Two lamps on the front of a flash drive sit behind its carrier's face, where nobody can see them. Bring their light forward with one piece.

Measure x from the carrier's middle, y rearwards from its front face, z from mid-height. The lamps are at x = 3 and 11, z = 0, on the drive's face at y = 17. Ahead of them a steel sheet and a thin shield, together from y = 13.9 to 15.5, have 2.6 mm holes. Then comes a pocket in the carrier's front part, from x = 0.5 to 13.5, 4.5 mm high, from y = 13.9 forward to 5.35. From there 1.8 mm holes lead out at y = 3.85, where a moving lever passes close by.

The piece is put in from behind, before the shield, and must then stay without glue. Air reaches 50 °C. Quantity: 400,000 a year.

Light needs a clear, straight path, so the piece is two round rods of clear polycarbonate joined by a bridge. It is injection-moulded and parted along the rods, so a plain two-part mould frees it without slides.

Each rod is 2.4 mm thick, to pass the 2.6 mm holes, and starts 0.3 mm ahead of the lamp. At y = 5.4 it steps down to 1.6 mm for the 1.8 mm hole, and it ends at y = 4.0, 0.15 mm short of the outlet, so the lever can't touch it.

The steps and the bridge hold it. The steps meet the pocket's front end, and the bridge, whose rear face is at y = 13.85, meets the shield once that is fitted. Play is about 0.1 mm, so no glue or snap is needed. The bridge is only 1.4 mm high and 1.55 mm long, so little light crosses from one lamp to the other.

The part in CadQuery (millimetres):

```python
"""Light pipe."""

import cadquery as cq

DRIVE_Y = 17
FRAME_Y = 14
SHIELD_T = 0.1
BEZEL_BACK = FRAME_Y - SHIELD_T
LEVER_T = 3.8
LAMPS, LAMP_D, PIPE_D = (3, 11), 1.7, 2.4


def front(y):
    """Elevation (x, z) at depth y, facing the front."""
    return cq.Workplane("XZ", origin=(0, y, 0))


places, shoulder = [(x, 0) for x in LAMPS], LEVER_T + 1.6
pipe = (
    front(shoulder)
    .pushPoints(places)
    .circle(PIPE_D / 2)
    .extrude(shoulder - DRIVE_Y + 0.3)
)
tips = front(shoulder).pushPoints(places).circle((LAMP_D - 0.1) / 2).extrude(1.4)
bridge = (
    cq.Workplane("XY", origin=(LAMPS[0], BEZEL_BACK - 1.6, 0))
    .box(LAMPS[1] - LAMPS[0], 1.6 - 0.05, 1.4, centered=(False, False, True))
)

result = pipe.union(tips).union(bridge)
```
